The feed lever of a hand-fed saw can be set at several angles on its shaft. We need the piece fixed to the shaft that the lever locks into.

Zero is the plane where the lever's hub bears; depths run inward along the shaft. The shaft is 20 mm in diameter down to 8 mm deep and 30 mm beyond, with an 8 mm cross hole at 15.5 mm. The machine's column begins at 24 mm. The hub has two opposite 5 mm hardened pins on a 28 mm radius, which enter 6 mm; the user pulls the hub out 7 mm to free them. The lever must lock in its parked place and at 75°, 90° and 105° above it. When parked, the line through the pins is 74.7° from the cross hole, and raising the lever, which turns it clockwise as seen from outside, widens that angle. Allow 100 N m either way. Dirty, oily hands; 150 a year.

Two pins and four settings need eight holes, 5.1 mm wide, on the 28 mm radius. The closest pair is 15° apart, or 7.3 mm, which leaves 2.2 mm of steel between them. At 100 N m each pin pushes with 1.8 kN on 5 × 6 mm of hole wall, 60 MPa, so C45 serves without hardening.

The holes sit in a flange 68 mm across and 7 mm thick. They go right through, so dirt is pushed out at the back.

Behind the flange a 50 mm boss runs to 23 mm deep and stops 1 mm short of the column. It is bored 20 mm for the first 8 mm and 30 mm beyond, so the disc seats on the shaft's shoulder. An 8 mm cross hole at 15.5 mm takes a pin through boss and shaft.

The disc is turned from bar and parted off; the index holes are drilled on the mill, and the cross hole in a jig.

The part in build123d (millimetres):

```python
"""Index disc. The hub bears on z = 0 and z points outward, so depths are negative; the cross hole runs along y."""

import math
from build123d import *

FEED_D = 30
DISC_D, DISC_BOSS, DISC_T, DISC_WEB, DISC_PIN_Z = 68, 50, 23, 8, -15.5
INDEX_R, INDEX_D, INDEX_PULL = 28, 5, 7
LEVER_DIP = 15.3
LEVER_SETS = (0, 75, 90, 105)  # up from its parked place: 75 for most work; the higher ones clear tall stock at a mitre, and the tray at the deepest stroke
INDEX_HOLES = [LEVER_DIP - setting + pin for setting in LEVER_SETS for pin in (0, 180)]
HUB_BORE = 20
UP, DOWN = [(Align.CENTER, Align.CENTER, end) for end in (Align.MIN, Align.MAX)]
CUT = Mode.SUBTRACT
PX = (1, 0, 0)
PY = (0, 1, 0)


def polar(r, angle, about=(0, 0)):
    return about[0] + r * math.cos(math.radians(angle)), about[1] + r * math.sin(math.radians(angle))


def aim(at, way):
    """A place whose z points along way."""
    return Location(Plane(origin=at, x_dir=PY if abs(way[0]) > 0.9 else PX, z_dir=way))


def boss(points, way, d, length, mode=Mode.ADD):
    with Locations(*[aim(p, way) for p in points]):
        Cylinder(d / 2, length, align=UP, mode=mode)


def drill(points, way, d, depth):
    boss(points, way, d, depth, CUT)


def outline(points):
    """A sketch through (u, v) or (u, v, corner radius)."""
    if isinstance(points, Sketch):
        return points
    with BuildSketch(mode=Mode.PRIVATE) as sketch:
        Polygon(*[p[:2] for p in points], align=None)
        for p in points:
            if len(p) > 2 and p[2]:
                fillet(sketch.vertices().sort_by_distance((*p[:2], 0))[0], p[2])
    return sketch.sketch


def turned(points, mode=Mode.ADD, place=Pos()):
    """An outline in (radius, z), revolved about z of the place."""
    add(place * revolve(Plane.XZ * outline(points), Axis.Z, mode=Mode.PRIVATE), mode=mode)


r, neck = DISC_D / 2, DISC_BOSS / 2
with BuildPart() as disc:
    turned([(HUB_BORE / 2, 0), (r - 1, 0), (r, -1), (r, -INDEX_PULL), (neck, -INDEX_PULL), (neck, 1 - DISC_T), (neck - 1, -DISC_T), (FEED_D / 2, -DISC_T), (FEED_D / 2, -DISC_WEB), (HUB_BORE / 2, -DISC_WEB)])
    with Locations(*[polar(INDEX_R, angle) for angle in INDEX_HOLES]):
        Hole(INDEX_D / 2 + 0.05, INDEX_PULL)
    drill([(0, -neck, DISC_PIN_Z)], PY, 8, DISC_BOSS)

result = disc.part
```
